- Houses the drive electronics of two legs on an outdoor positioner, IP54.
- Datum: top of the base ring, 227 mm from its centre; x outward, z up.
- Base: flat from radius 188 to 275 mm; M4 threads, 12 mm deep, at x ±35 mm. Its underside is out of reach, and the box must come off in place.
- Base gasket: 1.5 mm foam, to be squeezed to 1 mm.
- Board: 56 × 76 mm, hung on 3 mm spacers by M3 screws 44 × 54 mm apart.
- Top: D-sub, flange 57 × 17 mm, screws 47.04 mm apart, shell 6.8 mm above the flange, on a frame squeezed to 0.8 mm; M12 × 1 supply socket.
- Each y side: two M14 × 1 sockets, 28 mm apart, threads 11 mm long.
- Outward side: sheet cover, 48.3 mm wide inside, 67 mm high, on foam squeezed to 2 mm; two M2.5 screws through each of its bent sides, 52 mm apart in height, 4.9 mm behind the inside of its face.
- 75 a year.

Sockets on three faces, threads and sealing rims all need machined surfaces, and 75 a year would not repay a casting tool. I mill the box from 6061 aluminium and nickel-plate it against rain.

- **Room:** 58 × 86 mm, open below, clears the board by 1 mm and 5 mm a side. Its 7.5 mm corners admit a stout cutter.
- **Walls:** the socket sides are 9 mm thick, to give the M14 × 1 threads nine turns.
- **Roof:** 9.5 mm thick where the board's screws hold. At the D-sub it thins to 1.5 mm, so that 4.5 mm of shell stands clear for the plug.
- **Screws from above:** an M4 × 25 stands on a sill at each end, one in the window behind the cover, one in an outside niche. Each has a 1 mm bonded seal washer under its head: the boss lies outside the gasket, and rain that creeps under it would otherwise rise past the screw into the window. Both openings are 42 mm high, so the 29 mm screw goes in upright.
- **Gasket:** the boss and pad round these screws reach 1 mm below the rim and rest on the base, which sets the squeeze.

CAD program (FreeCAD, mm):

```python
"""Box. Its origin lies on the rim, 1 mm above the top of the base ring; x outward, z up."""

import FreeCAD as App
import Part
from FreeCAD import Vector

PITCH = {2: 0.4, 2.5: 0.45, 3: 0.5, 4: 0.7, 5: 0.8, 8: 1.25}  # coarse threads
FINE = 1  # pitch of all larger threads
NOTCH_CORNER = 2
BOX_X = 66
BOX_Y = 104
BOX_H = 68
BOX_TOP = 64
BOX_BEVEL = 10
BOSS_W, BOSS_T, PAD_W, PAD_T = 48, 6.2, 34, 6
ROOM_X, ROOM_Y, ROOM_H, ROOM_CORNER = 58, 86, 58.5, 7.5
WINDOW_W, WINDOW_H, WINDOW_CORNER = 32, 42, 6
BOX_HOLE = 4.5
BOX_SCREW_X = 35
NICHE_W = 20
NICHE_DEEP = 8
GASKET_GAP = 1
COVER_M = 2.5
COVER_TAP = 6
COVER_SCREWS = 52
COVER_SCREW_X = 3.3
DSUB_Y = 7
DSUB_SCREWS = 47.04
DSUB_CUT = (41, 10.4)
RECESS = (57, 19)
RECESS_DEEP = 2
PANEL_T = 1.5
DSUB_ROOM = 22
POST_HOLE = 3.2
PANEL_Z = BOX_H - RECESS_DEEP - PANEL_T
INLET_AT = (21.5, -12)
INLET_M = 12
SOCKET_X = 14
SOCKET_Z = 17
SOCKET_M = 14
SOCKET_L = 11
BOARD_M = 3
BOARD_TAP = 4.2
BOARD_SCREWS = [(x, y) for x in (-22, 22) for y in (-27, 27)]
UP = Vector(0, 0, 1)
DOWN = Vector(0, 0, -1)


def radial(r, angle, z):
    """A place r from the z axis, its own z pointing outward."""
    turn = App.Placement(Vector(), App.Rotation(Vector(0, 0, 1), angle))
    return turn * App.Placement(Vector(r, 0, z), App.Rotation(Vector(0, 1, 0), 90))


def rounded_block(x, y, height, corner):
    """A block standing on the origin, its upright edges rounded."""
    block = Part.makeBox(x, y, height, Vector(-x / 2, -y / 2, 0))
    upright = [e for e in block.Edges if abs(e.tangentAt(e.FirstParameter).z) > 0.9]
    return block.makeFillet(corner, upright)


def tap_drill(m):
    return round(m - PITCH.get(m, FINE), 2 if m < 3 else 1)


def drill_depth(m, thread):
    return thread + 2 * PITCH.get(m, FINE)


def tapped(m, thread, at, into):
    return [
        Part.makeCylinder(m / 2, thread, at, into),
        Part.makeCylinder(tap_drill(m) / 2, drill_depth(m, thread), at, into),
    ]


BOX_FEET = [Vector(side * BOX_SCREW_X, 0, -GASKET_GAP) for side in (-1, 1)]
# places on the side faces, each with its direction into the part
SOCKETS = [(Vector(x, side * BOX_Y / 2, SOCKET_Z), Vector(0, -side, 0)) for side in (-1, 1) for x in (-SOCKET_X, SOCKET_X)]
COVER_HOLES = [(Vector(BOX_X / 2 + COVER_SCREW_X, side * BOSS_W / 2, (BOX_H + up * COVER_SCREWS) / 2), Vector(0, -side, 0)) for side in (-1, 1) for up in (-1, 1)]
POSTS = [Vector(side * DSUB_SCREWS / 2, DSUB_Y, BOX_H) for side in (-1, 1)]

profile = [
    (-BOX_Y / 2, 0),
    (BOX_Y / 2, 0),
    (BOX_Y / 2, BOX_H - BOX_BEVEL),
    (BOX_TOP / 2, BOX_H),
    (-BOX_TOP / 2, BOX_H),
    (-BOX_Y / 2, BOX_H - BOX_BEVEL),
]
outline = Part.makePolygon([Vector(-BOX_X / 2, y, z) for y, z in profile + profile[:1]])
box = Part.Face(outline).extrude(Vector(BOX_X, 0, 0))
boss = Part.makeBox(BOSS_T, BOSS_W, BOX_H + GASKET_GAP, Vector(BOX_X / 2, -BOSS_W / 2, -GASKET_GAP))
pad = Part.makeBox(PAD_T, PAD_W, BOX_H + GASKET_GAP, Vector(-BOX_X / 2 - PAD_T, -PAD_W / 2, -GASKET_GAP))
box = box.fuse(boss).fuse(pad).removeSplitter()

cuts = [
    rounded_block(ROOM_X, ROOM_Y, ROOM_H, ROOM_CORNER),
    rounded_block(ROOM_X, DSUB_ROOM, PANEL_Z, ROOM_CORNER).translated(Vector(0, DSUB_Y, 0)),
]
for size, deep in ((RECESS, RECESS_DEEP), (DSUB_CUT, RECESS_DEEP + PANEL_T)):
    cuts.append(rounded_block(*size, deep, NOTCH_CORNER).translated(Vector(0, DSUB_Y, BOX_H - deep)))

window = rounded_block(WINDOW_H, WINDOW_W, BOX_X, WINDOW_CORNER)
cuts.append(window.transformed(radial(0, 0, BOX_H / 2).toMatrix()))
niche = rounded_block(WINDOW_H, NICHE_W, NICHE_DEEP, WINDOW_CORNER)
cuts.append(niche.transformed(radial(BOX_X / 2 + PAD_T - NICHE_DEEP, 180, BOX_H / 2).toMatrix()))

for at in POSTS:
    cuts.append(Part.makeCylinder(POST_HOLE / 2, BOX_H, at, DOWN))
cuts.append(Part.makeCylinder(INLET_M / 2, BOX_H, Vector(*INLET_AT, BOX_H), DOWN))
for at, into in SOCKETS:
    cuts.append(Part.makeCylinder(SOCKET_M / 2, SOCKET_L, at, into))
for at in BOX_FEET:
    cuts.append(Part.makeCylinder(BOX_HOLE / 2, BOX_H / 2, at, UP))
for at in BOARD_SCREWS:
    cuts += tapped(BOARD_M, BOARD_TAP, Vector(*at, ROOM_H), UP)
for at, into in COVER_HOLES:
    cuts += tapped(COVER_M, COVER_TAP, at, into)

for tool in cuts:
    box = box.cut(tool)

result = box.removeSplitter()
Part.show(result)
```
